Roof and sides of a cart's control cabinet, 60 a year. Measure from the middle of the cabinet's front: up, and depth behind it.
- Outside 800 wide, 320 high. A 2 mm front plate covers depth 0 to 2; the back panel starts at 224. A separate floor fits between the sides.
- Door pins, 5 mm, pass the roof at ±371, depth 8.
- Cable glands (up/depth), left: M20 at 0/162.5; M16 at 117/45, 75, 105, 135 and 165.
- Right: M20 at −43, 52 and 84/142.5, −128/126, −110/154.5; M16 at 117/75, 105, 135 and 165, 84/60 and 90, 52/60 and 105.
- It hangs under a warm deck, carries an insulating mat on top, and must keep dust off the electrics.

Dust and drips come from above, so I want no seam there. Roof and both sides are one blank of 2 mm DC01, folded twice into an upside-down channel. It is 222 mm deep, filling the space between front plate and back panel.

All 19 gland holes are laser-cut in the flat sheet, which costs almost nothing compared with drilling a finished box. They are 20.5 and 16.5 mm, half a millimetre over the threads. The highest row lies 43 mm below the roof, well away from the bend.

The two door-pin holes in the roof are 5.5 mm. They only let the pins through, with play, so they need no reaming.

DC01 folds cleanly to an inside radius of 2 mm and welds well to front and floor. The welded box is then powder-coated.

The model, in FreeCAD:

```python
"""Cabinet case."""

import FreeCAD as App
import Part
from FreeCAD import Vector

LENGTH = 2500
CUT_PLAY = 0.5
BEAM_T = 12
BULKHEAD_Y = -1000
POWER_D = 11
SIGNAL_D = 6
CABINET_W = 800
CABINET_H = 320
CABINET_T = 2
SPACER_L = 15
CABINET_D, BACK_T = LENGTH / 2 + BULKHEAD_Y - BEAM_T / 2 - SPACER_L, 5
PANEL_Z = BACK_T - CABINET_D
CASE_D = -PANEL_Z - CABINET_T
DOOR_W = 378
DOOR_GAP = 2
PIVOT_IN = 8
DOOR_X = (DOOR_W + DOOR_GAP) / 2
PIVOT_X = DOOR_X + DOOR_W / 2 - PIVOT_IN
PIN_D = 5
BOARD_AT = (-255, 77)
PLUGS = {  # middle on the board and poles
    "front left lamp": (-72, 40, 2), "front sensor": (-53, 40, 3), "front limit": (-34, 40, 2), "rear limit": (-18, 40, 2), "rear left lamp": (-2, 40, 2),
    "brake": (18, 40, 2), "rear right lamp": (34, 40, 2), "rear sensor": (53, 40, 3), "front right lamp": (72, 40, 2),
    "fan": (30, 7, 2), "motor heat": (48, 7, 2), "charge pilot": (48, -12, 2),
    "selector": (-74, -40, 2), "stop": (-58, -40, 2), "key": (-42, -40, 2), "contactor": (-26, -40, 2), "controller": (5, -40, 8), "radio": (44, -40, 5), "supply": (68, -40, 2)}
GLAND_SIZES = {POWER_D: (20, 24, 26), SIGNAL_D: (16, 19, 22)}  # EN 62444 M20 and M16: thread, across flats, height
SIGNAL_Y, SIGNAL_Z, SIGNAL_PITCH = BOARD_AT[1] + PLUGS["brake"][1], -165, 30  # room for a spanner between the glands
GLANDS = {  # side, height, depth and cable
    "plus": (-1, 0, -162.5, POWER_D), "minus": (1, -43, -142.5, POWER_D), "motor 1": (1, 52, -142.5, POWER_D), "motor 2": (1, 84, -142.5, POWER_D),
    "charge plus": (1, -128, -126, POWER_D), "charge minus": (1, -110, -154.5, POWER_D),
    **{name: (-1, SIGNAL_Y, SIGNAL_Z + SIGNAL_PITCH * n, SIGNAL_D) for n, name in enumerate(list(PLUGS)[:5])},
    **{name: (1, SIGNAL_Y, SIGNAL_Z + SIGNAL_PITCH * n, SIGNAL_D) for n, name in enumerate(list(PLUGS)[8:4:-1])},
    "fan": (1, 84, -60, SIGNAL_D), "motor heat": (1, 84, -90, SIGNAL_D), "charge pilot": (1, 52, -105, SIGNAL_D), "aerial": (1, 52, -60, SIGNAL_D)}


def rounded(width, height, depth, radius):
    """A block from the origin, centred in x, with its two upright edges at the far y side rounded."""
    block = Part.makeBox(width, height, depth, Vector(-width / 2, 0, 0))
    edges = [e for e in block.Edges if e.BoundBox.ZLength > depth / 2 and e.CenterOfMass.y > height / 2]
    return block.makeFillet(radius, edges)


def channel(width, height, depth, t):
    """A strip of thickness t, bent to an inside radius of t and open towards -y."""
    return rounded(width, height, depth, 2 * t).cut(rounded(width - 2 * t, height - t, depth, t))


case = channel(CABINET_W, CABINET_H, CASE_D, CABINET_T).translated(Vector(0, -CABINET_H / 2, PANEL_Z))

holes = []
for side, y, z, cable_d in GLANDS.values():
    holes.append(Part.makeCylinder((GLAND_SIZES[cable_d][0] + CUT_PLAY) / 2, CABINET_T, Vector(side * CABINET_W / 2, y, z), Vector(-side, 0, 0)))
for x in (-PIVOT_X, PIVOT_X):
    holes.append(Part.makeCylinder((PIN_D + CUT_PLAY) / 2, CABINET_T, Vector(x, CABINET_H / 2, -PIVOT_IN), Vector(0, -1, 0)))

result = case.cut(holes).removeSplitter()
Part.show(result)
```
